Four spokes join a hub to a turning ring and carry the tooling for a reinforcing cage. Radii count from the ring's axis.
- Inner end: a hub block 70 mm square and 60 mm deep along the axis.
- A hub disc 335 mm across lies on each face of the cross. One is adjustable, and is held by an M12 screw in each spoke at a radius of 130 mm.
- Outer end: a shoulder at a radius of 755 mm, whose inner corner may have a 4 mm fillet. The cross slides in along the axis.
- An M16 screw at a radius of 725 mm holds the outer end. It comes from the front on one machine head and from the back on the other; one spoke must suit both.
- Loads at 725 mm: 1,720 N in the turning direction and 2,207 N along the axis. The cage's 22.1 kN comes on top, and moves from spoke to spoke. The tooling puts a quarter of it on each spoke, between hub and ring.
- 480 a year.

Each spoke is a beam fixed at the hub and loaded 690 mm further out, in two directions. Of drive and drag, the drag along the axis is the larger, so a solid 40 × 60 mm bar stands with its 60 mm that way.

At the hub block, counting the bar alone, torque gives 1,720 × 690 / 16,000 = 74 MPa and drag 2,207 × 690 / 24,000 = 63 MPa. The cage's weight adds to this when the spoke is level. Its quarter, 5,518 N, then bends a beam fixed at the hub and propped at the ring, which gives at most 0.193 × 5,518 × 690 / 16,000 = 46 MPa. Together that is 183 MPa. S235 yields at 225 MPa in this thickness and would leave little, so the steel is S355, with 345 MPa. Before welding, flat bar needs only sawing to length.

Welding pulls a cross out of shape. Its four ends are therefore turned together afterwards, to a radius of 754.9 mm. That leaves 0.1 mm at the shoulders, which then carry the weight. Chamfers of 5 mm on both faces lead the cross in and clear the shoulder's fillet.

The M16 thread goes right through, so the screw can enter from either face. The M12 thread is blind, 26 mm deep, in the face that bears the adjustable disc.

The part in build123d (millimetres):

```python
"""Spoke. One bar from the hub block to its shoulder in the ring. The origin is the ring's axis; the adjustable disc is screwed to its +Z face."""

from math import radians, tan
from build123d import *

SPOKE, SPOKE_BOLT_R = 40, 725
SPOKE_SEAT_R = 755
SPOKE_PLAY = 0.1
SPOKE_CHAMFER = 5
SPOKE_R = SPOKE_SEAT_R - SPOKE_PLAY
SPOKE_DEPTH = 60
HUB_SLOT_R = 130
HUB_BLOCK, HUB_TAP = 70, 26
COARSE = {6: (1, 5), 8: (1.25, 6.8), 10: (1.5, 8.5), 12: (1.75, 10.2), 16: (2, 14)}  # pitch, tap drill
DRILL_POINT, JIG_DRILL_POINT, TAP_RUN_OUT = 140, 118, 3  # degrees; pitches of drilled hole under a blind thread


def mirrored(half):
    """The corners of an outline that is symmetric about X."""
    return [(x, -y) for x, y in half] + half[::-1]


def turned(*outline):
    """A round body from its (radius, height) outline."""
    with BuildPart() as part:
        with BuildSketch(Plane.XZ):
            Polygon(*outline, align=None)
        revolve(axis=Axis.Z)
    return part.part


def point_length(d, angle=DRILL_POINT):
    return d / 2 / tan(radians(angle / 2))


def tapped_hole(d, depth, drill=DRILL_POINT):
    pitch, core = COARSE[d]
    floor = -depth - TAP_RUN_OUT * pitch
    return turned((0, 0), (0, floor - point_length(core, drill)), (core / 2, floor), (core / 2, -depth), (d / 2, -depth), (d / 2, 0))


def spoke_end():
    """The profile to which the welded cross is turned; its chamfers lead it in, and clear the shoulders' fillets."""
    return mirrored([(SPOKE_R - SPOKE_CHAMFER, SPOKE_DEPTH / 2), (SPOKE_R, SPOKE_DEPTH / 2 - SPOKE_CHAMFER)])


with BuildPart() as spoke:
    with BuildSketch(Plane.YZ.offset(HUB_BLOCK / 2)):
        Rectangle(SPOKE, SPOKE_DEPTH)
    extrude(amount=SPOKE_R)
    add(turned((0, -SPOKE_DEPTH / 2), *spoke_end(), (0, SPOKE_DEPTH / 2)), rotation=(0, 0, 180), mode=Mode.INTERSECT)
    with Locations((HUB_SLOT_R, 0, SPOKE_DEPTH / 2)):
        add(tapped_hole(12, HUB_TAP, JIG_DRILL_POINT), mode=Mode.SUBTRACT)
    with Locations((SPOKE_BOLT_R, 0)):
        Hole(16 / 2)

result = spoke.part
```
